A drone's left flap is made in two halves on one hinge rod. The outer half also takes the control horn.

Datum: hinge axis at the joint with the inner half; distances outboard, behind and above it.
- Length available: 163, up to a fixed guide.
- The hinge is a fixed 4 mm carbon rod, right through.
- The wing's cove has a radius of 8.0 at the joint and 7.6 at the outer end.
- Continue the wing's skins to a trailing edge 58.6 behind the hinge at the joint and 57.6 at the outer end.
- The inner half has a hole for a 1.75 dowel, 30 behind the hinge at mid-thickness. Its face is otherwise closed but for the rod's bore, and is glued to this half.
- The horn's foot is 1.6 thick, centred 3.6 outboard. It reaches from 9.9 to 20.9 behind the hinge and up to 0.5 above it, and enters from below.
- Travel: 0 to 45° down. A stalled servo puts up to 0.45 N m through the horn.
- 50 a year, outdoors.

All of the flap's torque enters through the horn, so I make the first 7.2 solid. That holds the horn's slot, from 1.9 wide at its rear to 2.5 at its front, and the dowel hole, 6.6 deep. The dowel passes the torque on to the inner half.

Beyond that the flap is hollow, with a 0.6 skin in foamed PLA. Its nose is round about the hinge and 0.8 smaller than the cove, so the gap stays even through the travel.

The rod runs in a 4.3 bore that serves as the bearing. A sleeve of 0.6 wall surrounds it, and an upright web ties the sleeve to both skins.

It is printed on its inboard face, so the solid end lies on the bed and the bore stands upright and round. The slot's roof is parallel to the layers and is bridged in one. The horn stands square to the swept hinge, so the slot widens toward the front: the horn is set against the inboard wall, and glue fills the rest. The far end closes with a 0.9 wall, and each closed cell has a 1.2 breather through it, 4.5 ahead of the hinge and 4.2 behind it. In the inboard face, the inner half's glued face would shut them: air sealed in at 20 °C and warmed to 50 °C would press on the 0.6 skin with 10 kPa. The outer end stops 1 short of the guide, so the breathers stay open.

The part in CadQuery (millimetres):

```python
"""Left flap outer, drawn in its place on the aeroplane: x forward, y outboard, z up. The brief's datum lies at (606.3, 410, 160.9)."""

from math import atan2, copysign, cos, pi, radians, sin, sqrt, tan
import cadquery as cq

SKIN = 0.6
RIB = 0.9
PLAY = 0.3  # on diameter, round carbon that slides in
GLUE = 0.1
LENGTH = 1236
WING_X = 795
WING_Z = 161
DIHEDRAL = 0.5
NOSE_SWEEP = 1
ROOT_FOIL = (260, 0.05, 0.12, 4)  # NACA 5412
TIP_FOIL = (215, 0.03, 0.10, 1)  # NACA 3410
EDGE = 1.0  # thickness of trailing edges
ROOT_Y = 100  # the fuselage's root faces
WING_JOINTS = (115, 259, 463, 667, 871)
MOTOR_Y = WING_JOINTS[1]
TIP_Y = WING_JOINTS[-1]
ROD_D = 4
PIN_L = 12
PIN_HOLE = 2
SURFACE_PIN_AFT = 30
WING_HINGE_X = 601
HINGE_SWEEP = 2
FLAP = (260, 410, 572)
ARM_L, LINK_L = 15, 80
FLAP_LEAN = 15
HORN_T, HORN_FOOT, HORN_INSET, HARD_POINT = 1.6, (-17, -6), 3.6, 7.2
SERVO_OFFSET = 5.5
BAY_W = 44
FOIL_STEPS = 16
CHORDWISE = [(1 - cos(0.93 * pi * k / FOIL_STEPS)) / (1 - cos(0.93 * pi)) for k in range(-FOIL_STEPS, FOIL_STEPS + 1)]


def aerofoil(nose, chord, camber, thickness, incidence):
    """Points of a NACA four-digit section with its camber at 40%: from the trailing edge over the top and back along the underside."""
    points = []
    for k, s in enumerate(CHORDWISE):
        half = 5 * thickness * chord * (0.2969 * sqrt(s) - 0.126 * s - 0.3516 * s**2 + 0.2843 * s**3 - 0.1036 * s**4) + EDGE / 2 * s
        middle = camber * chord * (1 - ((s - 0.4) / (0.4 if s < 0.4 else 0.6)) ** 2)
        points.append(cq.Vector(nose) + cq.Vector(-s * chord, 0, middle + copysign(half, FOIL_STEPS - k) - s * chord * tan(radians(incidence))))
    return points


TIP_X, TIP_Z = WING_X - (TIP_Y - ROOT_Y) * tan(radians(NOSE_SWEEP)), WING_Z + (TIP_Y - ROOT_Y) * tan(radians(DIHEDRAL))
WING = (aerofoil((WING_X, ROOT_Y, WING_Z), *ROOT_FOIL), aerofoil((TIP_X, TIP_Y, TIP_Z), *TIP_FOIL))


def section(panel, y):
    root, tip = panel
    return [a + (b - a) * ((y - root[0].y) / (tip[0].y - root[0].y)) for a, b in zip(root, tip)]


def heights(panel, x, y):
    """Underside and top of a panel at a place."""
    curve, found = cq.Edge.makeSpline(section(panel, y), parameters=list(range(len(CHORDWISE)))), []
    for tail in (2.0 * FOIL_STEPS, 0.0):
        nose = float(FOIL_STEPS)
        for _ in range(30):
            middle = (nose + tail) / 2
            point = curve.positionAt(middle, mode="parameter")
            nose, tail = (middle, tail) if point.x > x else (nose, middle)
        found.append(point.z)
    return found


class Hinge:
    """A hinge line midway between the skins of a panel, with the radius and slope of the round nose on it."""

    def __init__(self, panel, *ends):
        self.panel, self.ends = panel, []
        for x, y in ends:
            low, high = heights(panel, x, y)
            slope = atan2(sum(heights(panel, x + 5, y)) - sum(heights(panel, x - 5, y)), 20)
            self.ends.append((cq.Vector(x, y, round((low + high) / 2, 2)), (high - low) / 2 * cos(slope), round(slope, 4)))
        self.axis = (self.ends[1][0] - self.ends[0][0]).normalized()

    def nose(self, y):
        share = (y - self.ends[0][0].y) / (self.ends[1][0].y - self.ends[0][0].y)
        centre, radius, slope = (a + (b - a) * share for a, b in zip(*self.ends))
        return centre, radius, cq.Vector(cos(slope), 0, sin(slope)), cq.Vector(-sin(slope), 0, cos(slope))

    def at(self, y):
        return self.nose(y)[0]

    def across(self, origin):
        """A workplane square to the hinge line."""
        return cq.Workplane(cq.Plane(origin, self.axis.cross(cq.Vector(0, 0, 1)), self.axis))

    def surface(self, y0, y1, inset=0.0):
        """The moving surface, or the room in it."""
        wires = []
        for y in (y0, y1):
            centre, radius, ahead, up = self.nose(y)
            edge = section(self.panel, y)
            top, under = [centre + up * (radius - inset)], [centre - up * (radius - inset)]
            for share in (0.3, 0.6, 0.88):
                x = centre.x + (edge[0].x - centre.x) * share
                low, high = heights(self.panel, x, y)
                top.append(cq.Vector(x, y, high - inset))
                under.append(cq.Vector(x, y, low + inset))
            if not inset:
                top.append(edge[0])
                under.append(edge[-1])
            round_nose = cq.Edge.makeThreePointArc(under[0], centre + ahead * (radius - inset), top[0])
            wires.append(cq.Wire.assembleEdges([cq.Edge.makeSpline(top), cq.Edge.makeLine(top[-1], under[-1]), cq.Edge.makeSpline(under[::-1]), round_nose]))
        return cq.Workplane(obj=cq.Solid.makeLoft(wires, True))


WING_HINGE = Hinge(WING, (WING_HINGE_X, MOTOR_Y), (WING_HINGE_X + (TIP_Y - MOTOR_Y) * tan(radians(HINGE_SWEEP)), TIP_Y))


def horn_plane(y, lean):
    """The foot of the horn, square to the hinge line and level with the cover of the servo's bay."""
    centre, axis = WING_HINGE.at(y), WING_HINGE.axis
    rear, front = (cq.Vector(x, y, heights(WING, x, y)[0]) for x in (centre.x + LINK_L + SERVO_OFFSET + way * BAY_W / 3 for way in (-1, 1)))
    up = (front - rear).cross(axis).normalized()
    ahead = axis.cross(up)
    horn = centre - ahead * (ARM_L * sin(radians(lean))) - up * (ARM_L * cos(radians(lean)))
    return cq.Plane(horn, ahead, up)


def surface_pin(y):
    """The dowel that clocks the halves of a flap or aileron on their hinge rod."""
    x = WING_HINGE.at(y).x - SURFACE_PIN_AFT
    return cq.Vector(x, y, sum(heights(WING, x, y)) / 2)


def control_surface(hinge, y0, y1, foot, horn, pin):
    """A hollow surface with a sleeve for the hinge rod. Its foot is solid where it takes the horn."""
    start, length = hinge.at(y0 - 1), y1 - y0 + 2
    room = (
        hinge.surface(y0 + foot, y1 - RIB, SKIN)
        .cut(hinge.across(start).circle((ROD_D + PLAY) / 2 + SKIN).extrude(length))
        .cut(hinge.across(start).rect(SKIN, 30).extrude(length))
    )
    pin_hole = PIN_L + 1.2
    surface = (
        hinge.surface(y0, y1)
        .cut(room)
        .cut(hinge.across(start).circle((ROD_D + PLAY) / 2).extrude(length))
        .cut(hinge.across(pin - hinge.axis * (pin_hole / 2)).circle(PIN_HOLE / 2).extrude(pin_hole))
    )

    # A breather for each cell, through the end that isn't glued to another half
    centre, radius, ahead, _ = hinge.nose(y1)
    for spot in (centre + ahead * ((radius + (ROD_D + PLAY) / 2) / 2), centre - ahead * 4.2):
        surface = surface.cut(hinge.across(spot - hinge.axis * (RIB + 1)).circle(1.2 / 2).extrude(2 * (RIB + 1)))

    # The horn's slot, with a roof that is bridged in one layer
    slot, deeper = (
        cq.Workplane(horn)
        .center(HORN_FOOT[0] - GLUE, -HORN_T / 2 - GLUE)
        .box(HORN_FOOT[1] - HORN_FOOT[0] + 2 * GLUE, side + HORN_T / 2 + GLUE, ARM_L + GLUE, centered=False)
        for side in (HORN_T / 2 + GLUE, HORN_T)
    )
    roof = slot.val().BoundingBox().ymax
    below_roof = cq.Workplane("XY").box(LENGTH, roof - y0, 300, centered=False).translate((0, y0, -50))
    return surface.cut(deeper.intersect(below_roof))


result = control_surface(WING_HINGE, *FLAP[1:], HARD_POINT, horn_plane(FLAP[1] + HORN_INSET, FLAP_LEAN), surface_pin(FLAP[1]))
```
